A gripper holds furniture panels by one edge between metal fingers. This pad lines the underside of an upper finger, so that faced panels are neither marked nor dropped.

- The finger's flat underside is 20 mm wide and runs 194 mm back from its tip. The pad is glued to it.
- Only the outer 120 mm of a panel may be touched.
- The finger presses with 495 N.
- Finger faces are 23 mm apart when fully closed and 48 mm when open. The lower finger has a 6 mm pad of its own.
- Panels are 16 to 25 mm thick and may be dusty.
- Each machine has six; 300 machines are built a year, and worn pads are replaced.

Rubber gives grip, and without marks if the sheet is a light-coloured, non-marking grade; common black rubber can smear or stain a pale facing. A flat strip is enough, so the pad is die-cut from sheet, which also makes spares simple.

It is 104 mm long from the finger's tip, inside the 120 mm that may be touched, and as wide as the finger. Pressure over the full pad is 495 / (104 × 20) = 0.24 MPa, gentle on a faced board.

Thickness follows from the closing travel. With 4 mm here and 6 mm below, the pads close to 23 − 10 = 13 mm, so the thinnest panel is gripped with 3 mm of travel left for wear. Open, they leave 38 mm, which gives a 25 mm panel 13 mm of room. The corners are rounded by 2 mm.

CAD program (CadQuery, mm):

```python
"""Upper pad."""

import cadquery as cq

finger_w = 20
upper_pad = (104, 4)

length = upper_pad[0]
width = finger_w
thickness = upper_pad[1]

result = (
    cq.Workplane("XY")
    .box(length, width, thickness, centered=(True, True, False))
    .edges("|Z")
    .fillet(2)
)
```
